Between a robot's tool face and its gripper block, this piece carries the load and lets the air hose through. Zero is the tool face; lengths run away from the robot.
- Tool face: a 62 mm spigot, 5 mm high, ending at zero; eight M4 threads on a 56 mm circle, the first at 22.5°; a 4 mm pin at 0° on that circle.
- Hose: 24 mm, running through to the block. A rubber grommet, 32.8 mm outside before it is pressed in and 16 mm long, holds it from zero onward. The grommet's 40 mm collar, 3 mm thick, lies on the robot's side of zero, in the tool face's 50 mm bore.
- Gripper block: a round socket of 42 mm, 3 mm deep, with its floor at 59 mm. Four M4 screws on a 34 mm circle at -45°, 0°, 135° and 180°; two 4 mm pins on it at 67.5° and 247.5°.
- The block overhangs the tool face's screws, which must stay within reach of a hex key.
- Worst bending at the tool face is 60 N m. Every gram counts as payload.
- 3,000 a year.

Weight is payload here, so the part is 6061-T6: about 0.16 kg, where steel would be nearly 0.5 kg. All main surfaces are round and share one axis, which makes it a lathe job, drilled afterwards from both ends.

A 68 mm collar slips 4 mm over the spigot and bears on the tool face. It is 6 mm thick under the eight screws. From it a 42 mm stem runs to 59 mm and plugs into the block. The stem stands 3.5 mm clear of the screw heads, and about 46 mm stay free between those heads and the block for the key.

Inside, a 32 mm bore, 17 mm deep, grips the grommet. Beyond it the bore narrows to 26 mm, 1 mm clear of the hose all round. That leaves an 8 mm wall, enough for M4 threads and pins in the stem's end.

The stem's weakest ring is 42 / 32 mm beside the grommet, and 60,000 / 4,820 is 12 MPa. The collar is bent harder. The most loaded screw holds 2 x 60,000 / (8 x 28) = 536 N, 7 mm outside the stem, and its share of the collar there is 16.5 mm wide and 6 mm thick: 536 x 7 / 99 is 38 MPa. 6061-T6 yields at about 275 MPa, so both hold.

CAD program (build123d, mm):

```python
"""Gripper adapter. The tool face lies at z = 100, and z runs away from the robot."""

from math import cos, hypot, radians, sin, tan
from typing import NamedTuple
from build123d import *

FLANGE_L = 100
CENTRE = (0, 0)
LEAD_IN = 0.5
PLAY = 0.04  # a pilot or sliding seat is so much under its bore
RAMP = (1.2, 2.8)  # the cone of 23 degrees that leads a lip seal onto its track: height, length
PITCH = {3: 0.5, 4: 0.7, 5: 0.8, 6: 1, 8: 1.25, 10: 1.5, 12: 1.75, 16: 2}
CLEAR = {3: 3.4, 4: 4.5, 5: 5.5, 6: 6.6, 8: 9, 10: 11, 12: 13.5, 16: 18}
WAYS = {"+X": (1, 0, 0), "-X": (-1, 0, 0), "+Y": (0, 1, 0), "-Y": (0, -1, 0), "+Z": (0, 0, 1), "-Z": (0, 0, -1)}


def point(way, h, at=CENTRE):
    """The point at h on the axis that way names; at gives the other two coordinates, in the order x, y, z."""
    u, v = at
    return {"X": Vector(h, u, v), "Y": Vector(u, h, v), "Z": Vector(u, v, h)}[way[-1]]


def on(way, h, at=CENTRE):
    """A place at that point whose z looks along way."""
    return Plane(point(way, h, at), x_dir=(0, 1, 0) if way[1] == "X" else (1, 0, 0), z_dir=WAYS[way]).location


def polar(r, angle, at=CENTRE):
    return (at[0] + r * cos(radians(angle)), at[1] + r * sin(radians(angle)))


def circle_of(count, r, start=0, at=CENTRE):
    return [polar(r, start + 360 * k / count, at) for k in range(count)]


def revolved(profile, axis="Z", at=CENTRE):
    """A body of revolution from the corners (r, h) or (r, h, radius) of its section."""
    with BuildPart() as body:
        with BuildSketch(Plane.XZ) as section:
            with BuildLine():
                Polyline(*[p[:2] for p in profile], close=True)
            make_face()
            for r, h, radius in (p for p in profile if len(p) == 3):
                fillet(section.vertices().sort_by_distance((r, h, 0))[0], radius)
        revolve(axis=Axis.Z)
    return body.part.moved(on("+" + axis, 0, at))


def cut(*bodies):
    add(list(bodies), mode=Mode.SUBTRACT)


class Round(NamedTuple):
    """A turned shape along z from start: steps (diameter, to z) outside and inside. Every outer corner has a lead-in, and the top of a seal's track a ramp."""
    start: float
    outside: list
    inside: list = []
    lead: float = LEAD_IN
    track: float = 0
    ramp: tuple = RAMP

    def side(self, sign):
        steps = self.outside if sign > 0 else self.inside or [(0, self.outside[-1][1])]
        sizes, points, z = [sign * d / 2 for d, _ in steps], [], self.start
        crest = sizes.index(max(sizes))
        for k, (d, end) in enumerate(steps):
            rise = sizes[k] - sizes[k - 1] if 0 < k <= crest else 9 * (k == 0)
            fall = sizes[k] - sizes[k + 1] if crest <= k < len(steps) - 1 else 9 * (k == len(steps) - 1)
            a, b = (min(self.lead, step) if d and step > 0 else 0 for step in (rise, fall))
            b, long = self.ramp if sign > 0 and d == self.track else (b, b)
            points += [(d / 2 - sign * a, z), (d / 2, z + a), (d / 2, end - long), (d / 2 - sign * b, end)]
            z = end
        return [p for k, p in enumerate(points) if k == 0 or hypot(p[0] - points[k - 1][0], p[1] - points[k - 1][1]) > 1e-6]

    def body(self):
        return revolved(self.side(1) + self.side(-1)[::-1])


class Holes(NamedTuple):
    """Holes into the face at h. kind: drill, ream, tap (depth is the thread's) or sink (flat floor).
    Blind ones end in the drill's point."""
    way: str
    h: float
    places: list
    d: float
    depth: float
    kind: str = "drill"
    fine: float = 0

    def pitch(self):
        return self.fine or PITCH[self.d]

    def drilled(self):
        """Diameter and full depth of the drill."""
        if self.kind == "tap":
            return round(self.d - self.pitch() + 0.01, 1), self.depth + 2 * self.pitch()
        return round(self.d - 0.2 * (self.kind == "ream"), 1), self.depth + (self.kind == "ream")

    def bodies(self):
        d, depth = self.drilled()
        tip = 0 if self.kind == "sink" else d / 2 * tan(radians(20))
        hole = revolved(list(dict.fromkeys([(0, 0), (self.d / 2, 0), (self.d / 2, -self.depth), (d / 2, -self.depth), (d / 2, -depth), (0, -depth - tip)])))
        return [hole.moved(on(self.way, self.h, at)) for at in self.places]


def machine(features):
    for feature in features:
        cut(*feature.bodies())


BUSH_D = 32
BUSH_L = 16
TOOL_PILOT = 62
TOOL_SCREWS = circle_of(8, 28, 22.5)
TOOL_PIN = (28, 0)
STEM_D, STEM_BORE, STEM_END, STEM_SCREWS = 42, 26, 159, [polar(17, angle) for angle in (-45, 0, 135, 180)]
STEM_DOWELS = circle_of(2, 17, 67.5)
ADAPTER = Round(FLANGE_L - 4, [(68, FLANGE_L + 6), (STEM_D - PLAY, STEM_END)], [(TOOL_PILOT, FLANGE_L), (BUSH_D, FLANGE_L + BUSH_L + 1), (STEM_BORE, STEM_END)])
ADAPTER_CUTS = [Holes("-Z", FLANGE_L, TOOL_SCREWS, CLEAR[4], 7), Holes("-Z", FLANGE_L, [TOOL_PIN], 4, 7, "ream"),
                Holes("+Z", STEM_END, STEM_SCREWS, 4, 11, "tap"), Holes("+Z", STEM_END, STEM_DOWELS, 4, 5.5, "ream")]
blank = ADAPTER
cuts = ADAPTER_CUTS

with BuildPart() as piece:
    add(blank.body())
    machine(cuts)

result = piece.part
```
